When a stage's carriage overruns, a pair of these stops it at either end: 20 kg at 80 mm/s, with the motor still pushing 1.5 kN. The carriage's flat face should first touch 12 mm from the mounting face, and other metal meets after 6 mm more. At the end away from the motor, that face covers only about four fifths of each bumper's end. Each one is held by an M3 cap screw, head 5.5 mm across and 3 mm high, which tightens on a sleeve 4.4 mm outside and 2.7 mm long standing on the mounting face. There is room for 18 mm diameter. Grease gets on them. At four per stage, that makes 6,000 a year.

A constant 1.5 kN squeezes a spring to twice its static amount, so the pair needs at least 0.5 kN/mm to stay within 6 mm, and more for margin. Polyurethane of 95 Shore A, at an estimated 45 MPa, gives 45 × 166 / 12 = 620 N/mm each with a 16 mm body. A pair then stops the carriage in about 2.5 mm where its face covers them fully, and within about 3.2 mm where it covers four fifths, to be tested. The material also stands grease.

The body is 12 mm long, as the touch point asks. A 6 mm well sinks the screw's head, whose top lies 5.7 mm from the mounting face, so the carriage doesn't reach it. The floor under the head is 3 mm thick against a 2.7 mm sleeve, so the tightened screw squeezes it by a tenth and holds it firmly.

It is injection moulded, with 1° of draft outside and in the well.

The model, in CadQuery:

```python
"""Bumper."""

import math
import cadquery as cq

BUMPER_D = 16
BUMPER_L = 12
BUMPER_FLOOR = 3
BUMPER_WELL_D = 6
BUMPER_DRAFT = 1
SLEEVE_D = 4.4


def turned(profile):
    """A body of revolution from (radius, position along the axis)."""
    return cq.Workplane("XZ").polyline(profile).close().revolve(360, (0, 0, 0), (0, 1, 0))


lean = math.tan(math.radians(BUMPER_DRAFT))
bumper = turned([
    (SLEEVE_D / 2, 0), (BUMPER_D / 2, 0), (BUMPER_D / 2 - BUMPER_L * lean, BUMPER_L),
    (BUMPER_WELL_D / 2 + (BUMPER_L - BUMPER_FLOOR) * lean, BUMPER_L), (BUMPER_WELL_D / 2, BUMPER_FLOOR), (SLEEVE_D / 2 + BUMPER_FLOOR * lean, BUMPER_FLOOR),
]).edges(">Z").fillet(0.5)

result = bumper
```
